- Job: pass torque from a rotary drive to the fork bar below a slewing bearing. The bearing carries all weight and tilt; this part must add none.
- Torque: 60 N m lasting, 90 N m peak.
- Datum: the end face of the drive's sleeve, z = 0, z pointing to the bar.
- Sleeve: 63.5 mm outside; socket 58 mm bore, 11.8 mm deep; seven countersunk M3 holes at z = -7.5, every 45° except 180°.
- Bearing's inner ring: bore 35 mm, from z = 9.5 to 24.5.
- Fork bar: face at z = 24.5, with four 5.04 mm seats, in which 5 mm dowels slide until retaining compound sets, on a 25 mm circle at 45°, 135°, 225° and 315°, 11 mm deep, and a 14 mm wire hole on the axis.
- A fixed column of 64.2 mm bore surrounds the part.
- Wires coil inside the sleeve, up to 45 mm across, then leave along the axis.
- 20 a year.

Torque without thrust or tilt means the hub may touch the bar only through its dowels. I stop the stub at z = 24 and the flange at z = 9, which leaves 0.5 mm to the bar and to the bearing. The dowels find their own depth across that gap.

Four dowels share 90 N m at 12.5 mm radius: 1800 N each, or 33 MPa on 11 mm of aluminium seat. 7075 takes that easily, and also holds the seven M3 threads in the spigot's 4 mm wall.

Everything but the holes is round, so it is turned. The stub is 34.96 mm, to slip into the bearing. The spigot is bored to 50 mm up to a 4 mm floor, which gives the wires room to coil. A 14 mm way with a chamfered mouth leads them out.

CAD program (build123d, mm):

```python
"""Yaw hub. It passes only torque from the yaw drive to the fork bar, by dowels that find their own depth."""

from build123d import *

TUBE_D = 63.5
SLIP, SPIGOT_PLAY = 0.04, 0.05  # come off a shaft and a spigot
FINE_FIT = 0.02  # ground in reamed, tight or loose
LEAD = 0.4  # lead-in chamfer
SPIGOT_D, ROOM_D = 58, 50  # bores of the sleeve's socket and of the spigot
RADIAL_ANGLES = (0, 60, 120, 240, 300)  # only a default of radial(); this hub's screws take SPIGOT_ANGLES
RADIAL_SEAT_R = 31.5
RIM_SCREW_R = 27
PIN_D = 5
PIN_LENGTH = 22
SPIGOT_LENGTH = 11.5
SPIGOT_ROW = 7.5
SPIGOT_ANGLES = (0, 45, 90, 135, 225, 270, 315)  # the missing eighth screw clocks a tube
SLEW_BEARING = (35, 95, 15)
YAW_FLANGE, YAW_WAY_D = 9, 14
YAW_DOWEL_R, YAW_DOWEL_ANGLES = 12.5, (45, 135, 225, 315)


def around(r, angles, z=0):
    """Places on a circle, each with its x pointing outward."""
    return [Rot(0, 0, a) * Pos(r, 0, z) for a in angles]


def radial(z, r=RADIAL_SEAT_R, angles=RADIAL_ANGLES):
    """Places of the screws round a spigot, each with its z pointing outward."""
    return [place * Rot(0, 90, 0) for place in around(r, angles, z)]


def spigot_rows(*rows, r=RADIAL_SEAT_R):
    """Places of the screws that hold a tube on its spigot."""
    return [place for z in rows for place in radial(z, r, SPIGOT_ANGLES)]


def half_section(*corners):
    """Half of a turned piece, from corners (diameter, z). A third number chamfers the corner, or rounds it if negative."""
    with BuildSketch(Plane.XZ) as half:
        with BuildLine():
            Polyline([(c[0] / 2, c[1]) for c in corners], close=True)
        make_face()
        for d, z, size in (c for c in corners if len(c) == 3):
            corner = half.vertices().sort_by_distance((d / 2, z, 0))[0]
            chamfer(corner, size) if size > 0 else fillet(corner, -size)
    return half.sketch


def reamed(d, depth):
    """A dowel's blind seat below z = 0, with the drill's run-on."""
    drill = round(d - 0.2, 1)
    with BuildPart() as room:
        revolve(half_section((0, 0), (d, 0), (d, -depth), (drill, -depth), (drill, -depth - 0.6), (0, -depth - 0.6)))
    return room.part


YAW_STUB_END = YAW_FLANGE + SLEW_BEARING[2]

stub, floor = SLEW_BEARING[0] - SLIP, YAW_FLANGE - 4
with BuildPart() as hub:
    revolve(half_section((ROOM_D, -SPIGOT_LENGTH, LEAD), (SPIGOT_D - SPIGOT_PLAY, -SPIGOT_LENGTH, LEAD), (SPIGOT_D - SPIGOT_PLAY, 0), (TUBE_D, 0), (TUBE_D, YAW_FLANGE, LEAD),
                         (stub, YAW_FLANGE), (stub, YAW_STUB_END, LEAD), (YAW_WAY_D, YAW_STUB_END, LEAD), (YAW_WAY_D, floor, 1.5), (ROOM_D, floor)))
    with Locations(spigot_rows(-SPIGOT_ROW, r=RIM_SCREW_R)):
        Cylinder(3 / 2, 6, mode=Mode.SUBTRACT)
    with Locations(around(YAW_DOWEL_R, YAW_DOWEL_ANGLES, YAW_STUB_END)):
        add(reamed(PIN_D - FINE_FIT, PIN_LENGTH / 2), mode=Mode.SUBTRACT)

result = hub.part
```
